A crawler's camera hangs ahead of its body between two lifting side plates. This piece joins the plates, holds the camera and keeps its electronics dry.

Datum: camera axis at the camera's flat back; y rearward, z up, mm.

- Side plates: inner faces 124 apart, from y 14, z 27 to 52.
- Camera: back 77 across. Its rear parts reach y 32, within 20.3 of a centre at z 6.
- A level board, 86 × 32, sits above and is wired to them; it needs access from above.
- Ports: M12 × 1.5 and M8 rearward, M5 forward.
- Folded, it rests on two pads: x ±42, y 40, tops at z 29.
- Body notch: 56 wide, floor z −24, rear wall y 46. Body top behind: z 26. Lamps begin at z 57.
- 1 bar inside; 190 N rearward on the camera's guard at z −42.
- Sewage; 120 a year.

The room suggests a T: a cross head 124 × 70 × 18 mm between the plates, its underside on the pads, and a tongue 54 mm wide that hangs in the notch with 1 mm each side.

A 41 mm well, 38 mm deep, takes the camera's rear parts, with an O-ring groove round its mouth. Four M3 screws from behind and two dowels hold the camera. A 9 mm hole leads the wires up to the board's pocket, where ledges carry the board's ends. A second groove seals the pocket's cover.

Under the pocket 2 mm of floor remains. Taken as a clamped strip 52 mm wide, it sees 0.1 × 52² / (2 × 2²) = 34 MPa at 1 bar. Beside the well, the 190 N push gives 190 × 0.048 = 9.1 N m, or 9,100 / (13 × 41² / 6) = 2.5 MPa.

Milling from one 6061-T6 block leaves no joint between well and pocket to leak.

The model, in CadQuery:

```python
"""Camera mount. A cross head between the side plates, with a tongue that hangs in the body's notch and takes the camera.
The origin lies 30 behind the brief's datum and 90 below it."""

import cadquery as cq

RIGHT, LEFT = SIDES = (-1, 1)
TAP_DRILL = {1.6: 1.25, 2: 1.6, 2.5: 2.05, 3: 2.5, 4: 3.3, 5: 4.2, 6: 5, 8: 6.8, 12: 10.5, 20: 18.5}
CLEAR = {1.6: 1.8, 2: 2.4, 2.5: 2.9, 3: 3.4, 4: 4.5, 5: 5.5, 6: 6.6}
COUNTERBORE = {1.6: 3.4, 2: 4.2, 3: 6.2}
PRESS = 0.01
THIN_CORD, THIN_GROOVE, THIN_DEPTH = 1.5, 2.1, 1.15  # the small seals
DOWEL_D = 3
DOWEL_L = 8
BODY_X = 62
BODY_TOP = 110
LID_T = 4
DECK_TOP = 126
LID_TOP = BODY_TOP + LID_T
LID_PITCH = 36
LID_ROWS = [-15 + LID_PITCH * k for k in range(13)]
RIBS = LID_ROWS[5:-1]  # the ribs of the body's lid
LID_SOCKET_AT = (22, RIBS[1] + LID_PITCH / 2, DECK_TOP)
REST_PAD_H = 5
CAMERA_Y, CAMERA_Z = -30, 90
CAMERA_SCREWS = [(a * 22.5, 6 + b * 17.5) for a in SIDES for b in SIDES]
CAMERA_DOWELS = [(s * 17, 6 + s * 22.5) for s in SIDES]
TONGUE_X, TONGUE_REAR, TONGUE_BOTTOM, TONGUE_NOSE = 27, 11, 68, 5
MOUNT_FRONT = -16
MOUNT_REAR = 54
MOUNT_BOTTOM = LID_TOP + REST_PAD_H
MOUNT_TOP = 137
MOUNT_CORNER = 5.5
WELL_D, WELL_Z, WELL_END, WELL_RING, WELL_WAY, WELL_WAY_Y, CAMERA_SCREW_GRIP = 41, CAMERA_Z + 6, 8, 45, 9, 2, 20
POCKET_X, POCKET_FRONT, POCKET_REAR, POCKET_Z, LEDGE_X, LEDGE_Z, SMALL_SEAL_LINE = 44, -7, 45, 121, 35, 125, 2.3
MOUNT_Y, PORT_Z = (MOUNT_FRONT + MOUNT_REAR) / 2, 128.5
MOUNT_SOCKET_AT, MOUNT_VALVE_AT = [(s * LID_SOCKET_AT[0], MOUNT_REAR, PORT_Z) for s in (LEFT, RIGHT)]
COVER_SCREWS = [(a * 54, b * 27) for a in SIDES for b in SIDES]
MOUNT_SCREWS = [(MOUNT_Y + s * 16, 128) for s in SIDES]
MOUNT_DOWELS = [(MOUNT_Y + s * 26, 125) for s in SIDES]
HEAD_BOARD_Y = 23
HEAD_BOARD_SCREWS = [(a * 39.5, b * 12) for a in SIDES for b in SIDES]
LAMP_SOCKET_AT = (-33, MOUNT_FRONT, PORT_Z)
END_THREAD = (4, 8.5, 10.5)
COVER_THREAD = (3, 6, 7.5)
LEDGE_THREAD = (2.5, 4.2, 5)


def thread(places, size, length, hole):
    """A blind tapped hole."""
    return places.cboreHole(TAP_DRILL[size], size, length, hole)


def dowel_seat(places):
    d = DOWEL_D - PRESS
    return places.cskHole(d, d + 2 * 0.3, 90, DOWEL_L / 2 + 1)


def pocket(z, height, half=POCKET_X, grow=0):
    return (
        cq.Workplane("XY", origin=(0, (POCKET_FRONT + POCKET_REAR) / 2, z))
        .rect(2 * (half + grow), POCKET_REAR - POCKET_FRONT + 2 * grow)
        .extrude(height)
        .edges("|Z")
        .fillet(MOUNT_CORNER + grow)
    )


MOUNT_CAMERA_SCREWS = [(x, CAMERA_Z + z) for x, z in CAMERA_SCREWS]
MOUNT_CAMERA_DOWELS = [(x, CAMERA_Z + z) for x, z in CAMERA_DOWELS]
MOUNT_COVER_SCREWS = [(x, MOUNT_Y + y) for x, y in COVER_SCREWS]
MOUNT_BOARD_SCREWS = [(x, HEAD_BOARD_Y + y) for x, y in HEAD_BOARD_SCREWS]

tongue = (
    cq.Workplane("XY", origin=(0, CAMERA_Y, TONGUE_BOTTOM))
    .box(2 * TONGUE_X, TONGUE_REAR - CAMERA_Y, MOUNT_TOP - TONGUE_BOTTOM, centered=(True, False, False))
    .edges("<Y and >Z")
    .fillet(TONGUE_NOSE)
)
mount = (
    cq.Workplane("XY", origin=(0, MOUNT_FRONT, MOUNT_BOTTOM))
    .box(2 * BODY_X, MOUNT_REAR - MOUNT_FRONT, MOUNT_TOP - MOUNT_BOTTOM, centered=(True, False, False))
    .union(tongue)
)

well_seal_r = (WELL_RING + THIN_CORD) / 2
mount = (
    mount.copyWorkplane(cq.Workplane("XZ", origin=(0, CAMERA_Y, WELL_Z)))
    .circle(WELL_D / 2)
    .cutBlind(-(WELL_END - CAMERA_Y))
    .moveTo(0, 0)
    .circle(well_seal_r + THIN_GROOVE / 2)
    .circle(well_seal_r - THIN_GROOVE / 2)
    .cutBlind(-THIN_DEPTH)
)
mount = (
    mount.copyWorkplane(cq.Workplane("ZX", origin=(0, TONGUE_REAR, 0)))
    .pushPoints([(z, x) for x, z in MOUNT_CAMERA_SCREWS])
    .cboreHole(CLEAR[3], COUNTERBORE[3], TONGUE_REAR - CAMERA_Y - CAMERA_SCREW_GRIP, TONGUE_REAR - CAMERA_Y)
)
front = cq.Workplane("XZ", origin=(0, CAMERA_Y, 0))
mount = dowel_seat(mount.copyWorkplane(front).pushPoints(MOUNT_CAMERA_DOWELS))

# the head board's pocket, with a ledge at each end
for half, z in ((POCKET_X, LEDGE_Z), (LEDGE_X, POCKET_Z)):
    mount = mount.cut(pocket(z, MOUNT_TOP - z, half))

cover_groove = pocket(MOUNT_TOP - THIN_DEPTH, THIN_DEPTH, grow=SMALL_SEAL_LINE + THIN_GROOVE / 2).cut(
    pocket(MOUNT_TOP - THIN_DEPTH, THIN_DEPTH, grow=SMALL_SEAL_LINE - THIN_GROOVE / 2)
)
mount = mount.cut(cover_groove)
mount = (
    mount.copyWorkplane(cq.Workplane("XY", origin=(0, WELL_WAY_Y, POCKET_Z)))
    .circle(WELL_WAY / 2)
    .cutBlind(-(POCKET_Z - WELL_Z))
)

top = cq.Workplane("XY", origin=(0, 0, MOUNT_TOP))
mount = thread(mount.copyWorkplane(top).pushPoints(MOUNT_COVER_SCREWS), *COVER_THREAD)
ledge = cq.Workplane("XY", origin=(0, 0, LEDGE_Z))
mount = thread(mount.copyWorkplane(ledge).pushPoints(MOUNT_BOARD_SCREWS), *LEDGE_THREAD)

mount = (
    mount.copyWorkplane(cq.Workplane("ZX", origin=MOUNT_SOCKET_AT))
    .circle(12 / 2)  # M12 x 1.5
    .cutBlind(-(MOUNT_REAR - POCKET_REAR))
)
mount = (
    mount.copyWorkplane(cq.Workplane("ZX", origin=MOUNT_VALVE_AT))
    .circle(8 / 2)  # M8
    .cutBlind(-(MOUNT_REAR - POCKET_REAR))
)
mount = (
    mount.copyWorkplane(cq.Workplane("XZ", origin=LAMP_SOCKET_AT))
    .circle(5 / 2)  # M5 x 0.5
    .cutBlind(-(POCKET_FRONT - MOUNT_FRONT))
)

for side in SIDES:
    end = cq.Workplane(cq.Plane(origin=(side * BODY_X, 0, 0), xDir=(0, side, 0), normal=(side, 0, 0)))
    mount = thread(mount.copyWorkplane(end).pushPoints([(side * y, z) for y, z in MOUNT_SCREWS]), *END_THREAD)
    mount = dowel_seat(mount.copyWorkplane(end).pushPoints([(side * y, z) for y, z in MOUNT_DOWELS]))

result = mount
```
